The sealing rope of a stove door hardens with use, and the door must then sit closer to the frame. Packing under the frame's two hinge leaves is taken out to allow this. On the latch side the door catch is packed to match, with two 1 mm washers at each of its two screws, and these come out in step.

- Total take-up is 2 mm, in steps of 1 mm.
- Each leaf covers 25 mm from the hinge pin's axis and is 56 mm high.
- Two M5 countersunk screws hold it, 15 mm from the pin's axis and 18 mm above and below the middle.
- The frame's seat runs 26 mm from the pin's axis.
- The packing is clamped on hot iron for years and must neither shrink nor rust fast to it.
- 10,000 pieces a year, four to a stove.

Soft packing would settle in the heat and let the door drop, so I use stainless 304. Two loose layers of 1 mm under each leaf give the steps, and the fitter needs no gauge: one out from under each leaf and one washer from each catch screw, and the whole door sits one millimetre tighter. A shim taken from one leaf alone would set the hinge pins out of line.

Each shim is 25 x 56, the full footprint of the leaf, so the leaf is backed everywhere and cannot bend over an edge. The corners are rounded by 2. The two holes are 5.5 across for the M5 screws, with at least 7 mm of metal to the edge.

At 10,000 a year a compound die pays. It pierces and blanks in one stroke, which keeps the holes true to the outline, and tumbling takes off the burr so that the layers lie flat.

CAD program (OpenSCAD, mm):

```openscad
// Hinge shim. .

$fn = 96;

HINGE_L = 56;
LEAF_W = 25;
HINGE_SCREW = [15, 18];
SHIM_T = 1;
SHIM_CORNER = 2;
M5_CLEAR = 5.5;
SIDES = [-1, 1];

linear_extrude(SHIM_T)
    difference() {
        translate([-LEAF_W / 2, 0])
            offset(r = SHIM_CORNER)
                offset(delta = -SHIM_CORNER)
                    square([LEAF_W, HINGE_L], center = true);

        for (s = SIDES)
            translate([-HINGE_SCREW[0], s * HINGE_SCREW[1]])
                circle(d = M5_CLEAR);
    }
```
